The electrical cabinet at the back of a machine has two doors that meet in the middle, and this is the left one as seen from the machine's front, so the right one to whoever faces the doors, with the upper cooling fan and the main switch's handle. Measured outward from the middle joint and up from the floor, its edges may lie from 1 to 773 mm and from 70 to 1800 mm; the pivot pins, 5 mm thick, stand at 765 mm, 8 mm behind the outer face, and the door hangs by its top on a block there. The switch's shaft arrives at 110 mm out and 660 mm up and needs a 22 mm handle, the fan (1.3 kg) clips into a 177 mm square hole about 1600 mm up, a pull needs 32 × 100 mm, and a stay's 5 mm pin slides along the lower edge, 14 mm deep, from 111 to 240 mm off the pivot. The frame lies 25 mm behind the outer face, a magnetic lock on the frame holds the door's inner face directly, near the joint, and 30 are built a year. The fan runs on 230 V, so the door is earthed by a wire to an M6 stud on its inner face, 683 mm out and 790 mm up.

Weight on a single corner governs a door this wide. At 772 × 1730 mm in 1.9 mm steel it weighs about 22 kg with its fan, with its centre some 380 mm from the pins. That is 82 N·m, which the pins, 1.7 m apart, take with only 48 N sideways. The weight itself enters through the top fold, so both corners at the hinge are welded shut and the side fold helps to carry it.

All edges are folded back 22 mm for stiffness, 3 mm clear of the frame. DC01 folds well and is magnetic, as the lock requires.

The fan's hole sits midway across the door, 1620 mm up, where warm air gathers. A 22.3 mm hole meets the switch's shaft. The pull is 70 mm from the free edge, at 1137 mm height. In the bottom fold a slot of 136 × 5.6 mm guides the stay. The earth stud, which the model leaves out, is welded on before the door is painted; without it a fault in the fan could make the door live.

Laser, press brake and the welds at the two hinge corners make it without special tooling. Only the pivot holes wait until then: their edges lie 1.7 mm from the bend and from the weld, which would pull them out of round, so they are drilled last.

The model, in CadQuery:

```python
"""Rear door left.

Origin: the middle of the outer face, 387 mm out from the middle joint and 935 mm above the floor.
x points from the joint to the hinge, y up, z out of the cabinet.
SPAN and the first number of ISOLATOR count from the joint, and are negative on this door's side.
"""

import math
import cadquery as cq

HALF_W, SKIRT_Z, ROOF_Z = 800, 70, 1800
SHEET, BEND = 1.9, 1.9  # cover sheet and its inside bend radius
GAP = 2
PANEL_DEEP = 25
DOOR_DEEP = 22
ROW = 12
SIDES = (1, -1)

PULL = (100, 32)
FAN_CUT = (177, 177)
PULL_Z = 1137
PULL_IN = 70
PIVOT = 8
PIVOT_HOLE = 5.1
DOOR_SWING = 95
STAY_D = 5
STAY_LONG = 150
STAY_ROOT = 90
STAY_IN = 6
STAY_SLOT = 5.6
FAN_ZS = (640, 1620)
ISOLATOR = (-110, 660)

SPAN = (-(HALF_W - PANEL_DEEP - 1), 0)
W, H = SPAN[1] - SPAN[0] - GAP, ROOF_Z - SKIRT_Z
u, v, r = W / 2, H / 2, SHEET + BEND


def up(z):
    return z - (SKIRT_Z + ROOF_Z) / 2


def channel(plane, half, length):
    """A sheet with two opposite edges folded back."""
    return (
        cq.Workplane(plane)
        .workplane(offset=-length / 2)
        .moveTo(-half, -DOOR_DEEP)
        .lineTo(-half, -r)
        .tangentArcPoint((r, r))
        .lineTo(half - r, 0)
        .tangentArcPoint((r, -r))
        .lineTo(half, -DOOR_DEEP)
        .lineTo(half - SHEET, -DOOR_DEEP)
        .lineTo(half - SHEET, -r)
        .tangentArcPoint((-BEND, BEND))
        .lineTo(r - half, -SHEET)
        .tangentArcPoint((-BEND, -BEND))
        .lineTo(SHEET - half, -DOOR_DEEP)
        .close()
        .extrude(length)
    )


def block(xs, ys, zs):
    return cq.Workplane("XY").box(
        abs(xs[1] - xs[0]), abs(ys[1] - ys[0]), abs(zs[1] - zs[0])
    ).translate((sum(xs) / 2, sum(ys) / 2, sum(zs) / 2))


def stay_travel():
    """How far from the door's axis the stay's tip lies, open and shut."""
    swing = math.radians(-DOOR_SWING)
    along = STAY_ROOT * math.cos(swing) + STAY_IN * math.sin(swing)
    aside = STAY_ROOT * math.sin(swing) - STAY_IN * math.cos(swing)
    return along + math.sqrt(STAY_LONG ** 2 - (aside + STAY_IN) ** 2), STAY_ROOT + STAY_LONG


leaf = channel("YZ", v, 2 * (u - r)).union(channel("XZ", u, 2 * (v - r)))

# at the hinge the corners are closed and welded, so that the side fold carries the top and bottom ones
weld_z = (-DOOR_DEEP, -SHEET - BEND - 0.5)
for s in SIDES:
    leaf = leaf.union(block((u - 6, u), (s * (v - SHEET), s * v), weld_z))
    leaf = leaf.union(block((u - SHEET, u), (s * (v - 6), s * (v - SHEET - 0.5)), weld_z))

# pivot holes, in the top and bottom folds
leaf = leaf.cut(
    cq.Workplane("XZ", origin=(u - PIVOT, -v, -PIVOT)).circle(PIVOT_HOLE / 2).extrude(-H)
)

# slot for the stay, in the bottom fold
near, far = stay_travel()[0] - STAY_D / 2, stay_travel()[1] + STAY_D
leaf = leaf.cut(
    cq.Workplane("XZ", origin=(u - PIVOT - (near + far) / 2, SHEET - v, -PIVOT - STAY_IN))
    .slot2D(far - near, STAY_SLOT)
    .extrude(SHEET)
)

# openings for the pull, the fan and the isolator
pull = cq.Workplane("XY").center(PULL_IN - u, up(PULL_Z)).rect(PULL[1], PULL[0]).extrude(-SHEET)
fan = cq.Workplane("XY").center(0, up(FAN_ZS[1])).rect(*FAN_CUT).extrude(-SHEET)
isolator = (
    cq.Workplane("XY")
    .center(sum(SPAN) / 2 - ISOLATOR[0], up(ISOLATOR[1]))
    .circle(22.3 / 2)
    .extrude(-SHEET)
)

result = leaf.cut(pull).cut(fan).cut(isolator)
```
